- A cable chain feeds the moving carriage of a gantry. This part holds the chain's fixed end on top of the beam, guides the chain beside it, and carries the loose cables that arrive from the other side.
- Datum: the fixed end's two M6 screws, 20 mm either side of the chain's centreline. The chain leaves toward minus x; cables arrive from plus x.
- Chain: 93 mm wide over its pivot caps. Its lower run reaches 60 mm above the beam. With the carriage at its minus-x end, that run lies along the beam as far as x = -1,090 mm.
- Beam: flat steel top, wall 8 mm, can be tapped anywhere.
- Room: x from -750 to +1,390 mm. Moving switch brackets pass 82 mm from the centreline on one side.
- Load: under 4 kg a metre.
- Indoors, wood dust; 60 a year.

A folded trough does all three jobs in one piece: its floor is clamped under the chain's end, and its walls guide chain and cables. I laser-cut it from 2 mm DC01 and fold it. The load is too small to ask for more.

It is 102 mm wide inside, which leaves about 4 mm on each side of the chain. The walls are 88 mm high, 28 mm above the lower run. Their top edges are folded outward by 13 mm. Without that lip, walls 1,710 mm long would be limp, and the chain would come down between cut edges. The cables cross one cut edge, the floor's end at plus x. Left square, it would chafe their sheaths, so I round its upper side by 0.5 mm, with a file along the whole end of the flat blank. Over the lips the tray is 132 mm wide, so the passing brackets clear it by 16 mm.

The tray begins at x = -570 mm, so its walls guide only the first part of the lower run. Up to 520 mm more lies free on the beam's flat top, 2 mm below the tray's floor. Both ends of the chain are held on the same centreline, so nothing pushes it sideways there.

Five holes on the centreline fasten it to the beam. The chain's own two screws pass through the floor into the beam's wall, so the chain's pull doesn't rest on thin sheet.

CAD program (FreeCAD, mm):

```python
"""Chain tray. x = 0 is its minus-x end, 570 mm from the chain's two screws; y = 0 is the chain's centreline, z = 0 the beam's top.

TRAY_X, X_CHAIN_Y and X_CHAIN_ENDS are places on the whole gantry.
"""

import FreeCAD as App
import Part
from FreeCAD import Vector
import math

X = Vector(1, 0, 0)
SIDES = (-1, 1)
CLEAR = {4: 4.5, 5: 5.5, 6: 6.6, 8: 9, 10: 11, 12: 13.5, 16: 17.5}  # ISO 273 clearance holes
TRAY_X, TRAY_L, TRAY_W, TRAY_H, TRAY_T, TRAY_LIP, TRAY_SCREWS = 825, 1710, 106, 88, 2, 13, (40, 380, 880, 1280, 1670)
END_SCREW = (75, 20)
X_CHAIN_Y = 10
X_CHAIN_ENDS = (1320, 1173)


def outline(corners):
    """A face with square corners, each given as a point and its radius."""
    edges = []
    for i, (p, r) in enumerate(corners):
        q, next_r = corners[(i + 1) % len(corners)]
        u = (corners[i - 1][0] - p).normalize()
        v = (q - p).normalize()
        if r:
            middle = p + (u + v) * (r * (1 - math.sqrt(0.5)))
            edges.append(Part.Arc(p + u * r, middle, p + v * r).toShape())
        edges.append(Part.LineSegment(p + v * r, q - v * next_r).toShape())
    return Part.Face(Part.Wire(edges))


def folded(path, t, length):
    """Sheet t thick on the left of a (y, z) path of square bends, inner radius t, from x = 0 to length."""
    points = [Vector(0, y, z) for y, z in path]
    ways = [(q - p).normalize() for p, q in zip(points, points[1:])]
    near, far = [], []
    for p, u, v in zip(points, ways[:1] + ways, ways + ways[-1:]):
        turn = round(u.cross(v).x)
        q = p + X.cross(u + v if turn else u) * t
        near.append((p, t * (1.5 + turn / 2) if turn else 0))
        far.append((q, t * (1.5 - turn / 2) if turn else 0))
    return outline(near + far[::-1]).extrude(X * length)


TRAY_HOLES = [(TRAY_X + x, X_CHAIN_Y) for x in TRAY_SCREWS]
X_CHAIN_HOLES = [(X_CHAIN_ENDS[0] + END_SCREW[0], X_CHAIN_Y + s * END_SCREW[1]) for s in SIDES]

w, h = TRAY_W / 2, TRAY_H - TRAY_T
tray = folded([(-w - TRAY_LIP, h), (-w, h), (-w, 0), (w, 0), (w, h), (w + TRAY_LIP, h)], TRAY_T, TRAY_L)
tray = tray.cut([Part.makeCylinder(CLEAR[6] / 2, TRAY_T, Vector(x - TRAY_X, y - X_CHAIN_Y, 0))
                 for x, y in TRAY_HOLES + X_CHAIN_HOLES])
end = [e for e in tray.Edges if e.CenterOfMass.distanceToPoint(Vector(TRAY_L, 0, TRAY_T)) < 0.01]
tray = tray.makeFillet(0.5, end)  # the cables cross this edge; the rounding runs on up the walls

result = tray
Part.show(result)
```
